Middle body of a sealed motor drive, IP54, closed by a cap at each end. Datum: x from mid-length, y from mid-width toward the pump, z from the caps' lower edge.
- Caps, 52 x 129 mm, seat at x ±54. Each has four M3 screws at y ±22, z 4 and 125, reaching 6.7 in, and may be pulled with 50 N.
- End seals: soft strip 2.2 wide, 1.5 thick, closing to 1.0.
- Two 1.6 mm boards slide in along x, centred on y ±13.3. Top edges z 124.5; the front board's lower edge z 4.5.
- Pump nose, 51 x 10.5, enters at x −17, z 15.5. A plug seats inside at y 22, on two M3 screws 62 apart.
- Front: three 3.8 mm light guides at x −24, z 24.5, 31.5, 38.5.
- Floor: countersunk M4 earth screw, 4 x 1 O-ring, x 47.5, y 0.
- The pump's seat is at y 26; stay clear.
- 10,000 a year.

Boards that slide in lengthwise need parallel grooves, and the section can stay constant, so this is an extrusion in 6063-T6, sawn and faced to 108 mm, then machined and anodised; the spot under the earth ring must stay bare. At 51 mm wide it stays 0.5 mm off the pump.

The 3.5 mm wall follows from the seal: a 1.2 mm lip stops the cap, and a ledge 2.3 mm wide and 1 mm deep backs the strip.

The cap screws run in four channels with a 2.5 mm core, tapped M3 for 9 mm. Each opens outward through a 1.5 mm slit, so the die needs no closed hollow that small. Since water can enter there, the rebate passes inside the screws.

Board grooves are 2.1 mm wide between ribs 2.5 mm high. The 52 x 11.5 mm window leaves 0.5 mm round the nose. A 6 mm counterbore under the earth screw's head holds its O-ring. Six shallow grooves run along the front.

The model, in FreeCAD:

```python
"""Housing."""

import math

import FreeCAD as App
import Part
from FreeCAD import Vector


def around(centre, spots):
    return [(centre[0] + u, centre[1] + v) for u, v in spots]


def from_behind(spots):
    return [(-u, v) for u, v in spots]


LENGTH = 130
HEIGHT = 129
MID = HEIGHT / 2
CAP_T = 11
FOAM_GAP = 1
END_X = LENGTH / 2
SEAL_X = END_X - CAP_T
M3, M3_CORE, M3_CLEAR, M3_SINK = 3, 2.5, 3.4, 6.8
M4_CLEAR = 4.5
M4_SINK = 9
TUBE_L, TUBE_W, TUBE_H = 2 * SEAL_X, 51, 128
WALL, FLOOR, PROFILE_R = 3.5, 3.5, 0.4
LIP = 1.2
REBATE = 3
INNER_W, INNER_H = TUBE_W - 2 * WALL, TUBE_H - 2 * FLOOR
PORT_GRID = (44, 121)  # the four screw channels
PORT_SLIT, PORT_NECK, PORT_MOUTH = 1.5, 1.5, 4.2
PORT_BOSS, PORT_THREAD = 3.7, 9
GROOVE_FIRST, GROOVE_PITCH, GROOVES, GROOVE_W, GROOVE_DEEP = 7.7, 3.8, 3, 2.2, 0.7
SLOT_W, SLOT_RIB, SLOT_DEEP = 2.1, 1.8, 2.5  # board slots
LIGHTS = [(-24, 38.5 - 7 * k) for k in range(3)]  # run, warning, fault
LIGHT_D = 4
EARTH_X = 47.5
EARTH_SEAL, EARTH_SEAL_DEEP = 6, 2.9  # O-ring seat under the earth screw's head
PLUG_AT, PLUG_SCREWS, WINDOW = (-17, 15.5), 62, (52, 11.5, 1.8)
CORNERS = [(s * PORT_GRID[0] / 2, MID + t * PORT_GRID[1] / 2) for s, t in ((-1, -1), (1, -1), (1, 1), (-1, 1))]
PLUG_EARS = [(s * PLUG_SCREWS / 2, 0) for s in (-1, 1)]
PLUG_FIXINGS = around(PLUG_AT, PLUG_EARS)
BOARD_T = 1.6
BOARD_GAP = 25
BOARD_Y = BOARD_GAP / 2 + BOARD_T  # outer face of either board

ON_YZ = App.Rotation(Vector(1, 1, 1), 120)  # x to Y, y to Z, z to X
ON_XZ = App.Rotation(Vector(1, 0, 0), 90)  # x to X, y to Z, z to -Y


def rounded_face(points, radius, sharp=()):
    """A polygon in XY with its corners rounded, except the sharp ones."""
    corners = [Vector(u, v, 0) for u, v in points]
    arcs = []
    for i, corner in enumerate(corners):
        r = 0 if points[i] in sharp else radius
        back = (corners[i - 1] - corner).normalize()
        ahead = (corners[(i + 1) % len(corners)] - corner).normalize()
        half_angle = back.getAngle(ahead) / 2
        inward = (back + ahead).normalize()
        trim = r / math.tan(half_angle)
        arcs.append((corner + back * trim, corner + inward * (r / math.sin(half_angle) - r), corner + ahead * trim))
    edges = []
    for i, (start, middle, end) in enumerate(arcs):
        edges.append(Part.LineSegment(arcs[i - 1][2], start).toShape())
        if points[i] not in sharp:
            edges.append(Part.Arc(start, middle, end).toShape())
    return Part.Face(Part.Wire(edges))


def rounded_rectangle(centre, width, height, radius):
    corners = [(-width / 2, -height / 2), (width / 2, -height / 2), (width / 2, height / 2), (-width / 2, height / 2)]
    return rounded_face(around(centre, corners), radius)


def housing_tube():
    """The extrusion, standing on XY with its axis on Z."""
    half_w, half_h = TUBE_W / 2, TUBE_H / 2
    port = (PORT_GRID[0] / 2, PORT_GRID[1] / 2)
    flank = [(PORT_SLIT / 2, 0), (PORT_SLIT / 2, PORT_NECK), (PORT_MOUTH / 2, half_h - port[1])]
    along = Vector(0, 0, TUBE_L)

    # one quarter of the profile
    points = [(0, INNER_H / 2)]
    for s in (-1, 1):
        rib = BOARD_Y - BOARD_T / 2 + s * (SLOT_W + SLOT_RIB) / 2
        points += [
            (rib - SLOT_RIB / 2, INNER_H / 2),
            (rib - SLOT_RIB / 2, INNER_H / 2 - SLOT_DEEP),
            (rib + SLOT_RIB / 2, INNER_H / 2 - SLOT_DEEP),
            (rib + SLOT_RIB / 2, INNER_H / 2),
        ]
    points += around(port, [(-PORT_BOSS, 0), (-PORT_BOSS, -PORT_BOSS), (0, -PORT_BOSS)])
    points += [(INNER_W / 2, 0), (half_w, 0), (half_w, half_h)]
    points += around(port, flank[::-1] + from_behind(flank))
    points += [(0, half_h)]
    sharp = [p for p in points if min(p) <= WALL]
    quarter = rounded_face(points, PROFILE_R, sharp).extrude(along)
    quarter = quarter.cut(Part.makeCylinder(M3_CORE / 2, TUBE_L, Vector(port[0], port[1], 0)))

    half = quarter.fuse(quarter.mirror(Vector(0, 0, 0), Vector(1, 0, 0))).removeSplitter()
    for k in range(GROOVES):
        at = (-half_w, MID - GROOVE_FIRST - k * GROOVE_PITCH)
        half = half.cut(rounded_rectangle(at, 2 * GROOVE_DEEP, GROOVE_W, PROFILE_R).extrude(along))
    return half.fuse(half.mirror(Vector(0, 0, 0), Vector(0, 1, 0))).removeSplitter()


def seal_line(inset=LIP + REBATE / 2, radius=LIP + REBATE / 2):
    """The middle of the rebate; it passes inside the screw channels, which are open to the weather."""
    width, height = TUBE_W - 2 * inset, TUBE_H - 2 * inset
    line = Part.makePlane(width, height, Vector(-width / 2, MID - height / 2, 0))
    for u, v in CORNERS:
        line = line.cut(Part.Face(Part.Wire(Part.makeCircle(radius, Vector(u, v, 0)))))
    return line.Faces[0].OuterWire


def seal_band(line, width):
    outer, inner = [Part.Face(line.makeOffset2D(grow).Wires[0]) for grow in (width / 2, -width / 2)]
    return outer.cut(inner).Faces[0]


def countersunk(at, direction, hole_d, sink_d, depth):
    """Cutter for a screw hole with a 90 degree countersink."""
    hole = Part.makeCylinder(hole_d / 2, depth, at, direction)
    return hole.fuse(Part.makeCone(sink_d / 2, 0, sink_d / 2, at, direction))


half_w, half_h = TUBE_W / 2, TUBE_H / 2
housing = housing_tube().transformed(App.Placement(Vector(-TUBE_L / 2, 0, MID), ON_YZ).toMatrix())

for start in (-TUBE_L / 2, TUBE_L / 2 - PORT_THREAD):
    for y, z in CORNERS:
        housing = housing.cut(Part.makeCylinder(M3 / 2, PORT_THREAD, Vector(start, y, z), Vector(1, 0, 0)))

rebate = seal_band(seal_line(), REBATE).extrude(Vector(0, 0, FOAM_GAP))
for x in (-SEAL_X, SEAL_X - FOAM_GAP):
    housing = housing.cut(rebate.transformed(App.Placement(Vector(x, 0, 0), ON_YZ).toMatrix()))

for x, z in LIGHTS:
    housing = housing.cut(Part.makeCylinder(LIGHT_D / 2, WALL, Vector(x, -half_w, z), Vector(0, 1, 0)))

window = rounded_rectangle(PLUG_AT, *WINDOW).extrude(Vector(0, 0, WALL))
housing = housing.cut(window.transformed(App.Placement(Vector(0, half_w, 0), ON_XZ).toMatrix()))
for x, z in PLUG_FIXINGS:
    housing = housing.cut(countersunk(Vector(x, half_w, z), Vector(0, -1, 0), M3_CLEAR, M3_SINK, WALL))

earth = Vector(EARTH_X, 0, MID - half_h)
housing = housing.cut(countersunk(earth, Vector(0, 0, 1), M4_CLEAR, M4_SINK, FLOOR))
housing = housing.cut(Part.makeCylinder(EARTH_SEAL / 2, EARTH_SEAL_DEEP, earth))

result = housing.removeSplitter()
Part.show(result)
```
